We need 160 a year of a hand lever that locks the folding joints of a survey boat. Datum is its 5 mm pivot pin; measure toward the keeper and outward from the skin.

The keeper is another 5 mm pin, 46 mm away at the same height, and pulls with up to 400 N when the boat is lifted. The lever lies in a slot 14.6 mm wide with its floor 8 mm below the pivot, and a finger scoop runs from 55 to 95 mm. Behind the pivot, 32° below the skin line, a flat-faced spring plunger, 13.6 mm across, points toward the pivot, its axis passing 1.5 mm outward of it. Its face is 11.4 mm away when the lever is shut and can retract 3 mm, pushing with 86 to 103 N. Behind the pivot the slot's floor drops to 11.7 mm below it, and is the stop for the open lever.

The lever must draw the joint tight, stay shut, snap over the keeper when pushed down, and stay open by itself at 60°. Salt water, bare fingers.

Everything the lever does lies in one profile, so I mill it from 6061-T6 as a 14 mm thick plate shape, ream the pivot to 5.1 mm and anodise it. A bare finger pulls on the tail, and milling alone would leave it sharp. So the tail's two end corners are rounded to 1 mm, and the edges of both faces are broken by 0.5 mm along the finger's hollow, the tail and the lever's top. All other edges are deburred by about 0.2 mm before anodising, which leaves hook and heel nearly their whole width to bear on.

The hook's flank is a 5° wedge. Its tip is 49.2 mm from the pivot and its shut contact 48.5 mm, so closing draws the keeper in by about 0.7 mm, and friction holds a slope that shallow. There is 1.5 mm of spare depth above the keeper for wear. A 30° ramp on the hook's back lets it snap over.

Above the hook 5.7 mm of metal remains. At 400 N, some 7 mm off the line of pull, that section sees about 42 MPa with the direct tension.

A rounded heel 11 mm behind the pivot rides on the plunger and passes dead centre at 40°. Shut, it gives 86 x 11 x sin 40° = 0.6 N m. At 60° it holds the lever open, with the heel down on the floor 11 x sin 52° + 3 = 11.7 mm below the pivot. The tail reaches 72 mm, so about 8 N plus friction lifts it.

The model, in OpenSCAD:

```openscad
// Latch lever.

$fn = 96;

LATCH_SPAN = 46;
LATCH_W = 14;
LATCH_L = 72;
LATCH_PIN = 5;
HOOK = 6;
RAMP = 30;
DRAW = 5;  // the hook's flank is a wedge of this angle,
TAKE_UP = 1.5;  // and can go so much further down its keeper
HEEL = 11;
HEEL_ANGLE = 172;
HEEL_R = 3;
TAIL_R = 1;  // a bare finger lifts the tail
EDGE_BREAK = 0.5;
HEEL_SHUT = HEEL * [cos(HEEL_ANGLE), sin(HEEL_ANGLE)];

function hook_flank(z) = LATCH_SPAN + LATCH_PIN / 2 / cos(DRAW) - z * tan(DRAW);

HOOK_NEAR = LATCH_SPAN - LATCH_PIN / 2 - 0.8;
HOOK_SHOULDER = TAKE_UP - 0.3;

hub = 5.5;
crown = hook_flank(HOOK_SHOULDER);
tip = hook_flank(1 - HOOK);
ramp_top = [tip + 1.6 + HOOK / tan(RAMP), 0];
above = HEEL_SHUT + [0, HEEL_R];
under = HEEL_ANGLE + acos((hub - HEEL_R) / HEEL);  // direction of the flat between heel and hub

// Points of an arc from angle a0 to a1; first = 1 leaves out the starting point.
function arc(c, r, a0, a1, first = 0, n = 32) =
    [for (i = [first:n]) let (a = a0 + (a1 - a0) * i / n) c + r * [cos(a), sin(a)]];

// Centre of the arc that leaves p along t and ends at q.
function tangent_centre(p, t, q) =
    let (v = q - p, n = [-t.y, t.x]) p + n * (v * v) / (2 * (v * n));

// The finger's hollow runs smoothly into the tail.
tail_start = [LATCH_L - 6, 5.6];
tail_angle = atan2(0.4, 6);
hollow = tangent_centre(tail_start, [-6, -0.4], ramp_top);
hollow_r = norm(tail_start - hollow);

// The top is a long, shallow arc from the tail to the neck of the heel.
TOP_R = 700;
top_start = [LATCH_L, 8.5];
top_end = [-4, 9.5];
top_chord = top_end - top_start;
top_centre = (top_start + top_end) / 2
    + [-top_chord.y, top_chord.x] / norm(top_chord) * sqrt(pow(TOP_R, 2) - pow(norm(top_chord) / 2, 2));
top_end_angle = atan2(top_end.y - top_centre.y, top_end.x - top_centre.x);

neck = tangent_centre(above, [1, 0], top_end);
neck_r = neck.y - above.y;

// Centres of the tail's two rounded corners
tail_x = LATCH_L - TAIL_R;
tail_low = [tail_x, 6 - TAIL_R * tan(tail_angle) + TAIL_R / cos(tail_angle)];
tail_high = [tail_x, top_centre.y + sqrt(pow(TOP_R - TAIL_R, 2) - pow(tail_x - top_centre.x, 2))];
tail_high_angle = atan2(tail_high.y - top_centre.y, tail_high.x - top_centre.x);

// The hook's wedge draws the joint tight and locks itself; its back is a ramp, so it snaps over the keeper.
// The outline is left open around the tail and above the top.
module lever_profile() {
    polygon(concat(
        [[HOOK_NEAR, -4.5]],
        arc([(HOOK_NEAR + crown) / 2, HOOK_SHOULDER], (crown - HOOK_NEAR) / 2, 180, 0),
        [
            [tip, 1 - HOOK],
            [tip + 0.6, -HOOK],
            [tip + 1.6, -HOOK],
            ramp_top + [1, tan(RAMP)],
            [LATCH_L + 1, tan(RAMP)],
            [LATCH_L + 1, neck.y]
        ],
        arc(neck, neck_r, 0, -90),
        arc(HEEL_SHUT, HEEL_R, 90, under, first = 1),
        arc([0, 0], hub, under, 270)
    ));
}

// Hollow, tail and top, set in by d, closed well clear of the hook and heel
function smooth_line(d) = concat(
    arc(hollow, hollow_r + d, 200, 90 + tail_angle),
    arc(tail_low, TAIL_R - d, tail_angle - 90, 0),
    arc(tail_high, TAIL_R - d, 0, tail_high_angle),
    arc(top_centre, TOP_R - d, tail_high_angle, top_end_angle + 0.5, first = 1, n = 64),
    [
        [-HEEL - 2 * HEEL_R, HEEL],
        [-HEEL - 2 * HEEL_R, -HOOK - 1],
        [ramp_top.x, -HOOK - 1]
    ]
);

// From the tail's end the break runs on along the smooth line of hollow, tail and top.
module broken_edges() {
    layers = [
        [0, EDGE_BREAK],
        [EDGE_BREAK, 0],
        [LATCH_W - EDGE_BREAK, 0],
        [LATCH_W, EDGE_BREAK]
    ];
    n = len(smooth_line(0));
    polyhedron(
        points = [for (l = layers) for (p = smooth_line(l[1])) [p.x, p.y, l[0]]],
        faces = concat(
            [[for (i = [0:n - 1]) i]],
            [[for (i = [n - 1:-1:0]) 3 * n + i]],
            [for (k = [0:2]) for (i = [0:n - 1]) [k * n + i, (k + 1) * n + i, (k + 1) * n + (i + 1) % n]],
            [for (k = [0:2]) for (i = [0:n - 1]) [k * n + i, (k + 1) * n + (i + 1) % n, k * n + (i + 1) % n]]
        ),
        convexity = 6
    );
}

difference() {
    intersection() {
        translate([0, 0, -1])
            linear_extrude(LATCH_W + 2, convexity = 6)
                lever_profile();
        broken_edges();
    }
    translate([0, 0, -1])
        cylinder(d = LATCH_PIN + 0.1, h = LATCH_W + 2);
}
```
